On a fast cross slide stands a post, which travels with it. From its top we need to reach back to the moving end of a cable chain.

Datum: centre of the post's top, which is 16 mm wide along the travel and 24 mm deep, with M4 threads 6.5 mm in front of and behind the centre. The chain is 42 mm wide, centred 106 mm behind the datum. Its end lies flat, 8 mm above the post's top, and is held from above by two M3 screws, 16.5 mm either side of its centre line.

The slide reaches 65 m/s² along its travel, across the arm. The chain weighs 0.3 kg, so the arm's far end sees up to 20 N sideways, reversing. Moving mass should be kept low. Yearly need: 25.

The post's top and the chain's end are parallel and 8 mm apart, so I make the arm a flat bar of that thickness, milled from aluminium 6061. It lies on the post, and the chain lies on it.

The bar is 16 mm wide, like the post, and 139 mm long, from the post's front edge to the chain's far edge. Two M4 screws drop through it into the post. The chain's M3 screws find 8 mm of thread in the bar itself.

Between post and chain, a slot 6 mm wide and 68 mm long takes out about 9 g and leaves two legs of 5 x 8 mm. With 20 N sideways, the bar's bending gives about 6 MPa at the slot's end and the legs' own bending about 9 MPa. Together that is 15 MPa, low for this alloy even when it reverses all day.

CAD program (CadQuery, mm):

```python
"""Long arm."""

import cadquery as cq

CLEAR_D = {2: 2.2, 2.5: 2.9, 3: 3.4, 4: 4.5, 5: 5.5, 6: 6.6, 8: 9}
AXIS_W = 75
WALL_W = 15
PLATE_T = 15
BUFFER_LONG_L = 30
RAIL_Y = (AXIS_W - WALL_W) / 2
Y_TRAVEL = (-120, 130)
Y_SLIDE_L = 192
BEAM_Y = PLATE_T + BUFFER_LONG_L - Y_TRAVEL[0] + Y_SLIDE_L / 2
X_CHAIN = dict(w=42, t=20, span=175, channel=(24, 14), screws=33, end=18)
LANE_Y = {-1: 397, 1: 346}
POST_W = 16
POST_L = 24
POST_TOP_SCREWS = 13
ARM_T = 8
ARM_SLOT = 6
POST_Y = BEAM_Y + RAIL_Y


def pair(at, pitch):
    return [at - pitch / 2, at + pitch / 2]


def chain_arm(side):
    lane = LANE_Y[side] - POST_Y
    length, slot = lane + X_CHAIN["w"] / 2 + POST_L / 2, (POST_L / 2 + 3, lane - X_CHAIN["w"] / 2 - 2)
    return (
        cq.Workplane("XY", origin=(0, -POST_L / 2, 0))
        .box(POST_W, length, ARM_T, centered=(True, False, False))
        .edges("|Z")
        .fillet(2)
        .faces(">Z")
        .workplane(origin=(0, 0, 0))
        .pushPoints([(0, sum(slot) / 2)])
        .slot2D(slot[1] - slot[0], ARM_SLOT, 90)
        .cutThruAll()
        .pushPoints([(0, y) for y in pair(0, POST_TOP_SCREWS)])
        .hole(CLEAR_D[4])
        .pushPoints([(0, y) for y in pair(lane, X_CHAIN["screws"])])
        .hole(3)
    )


def make_long_arm():
    return chain_arm(-1)


result = make_long_arm()
```
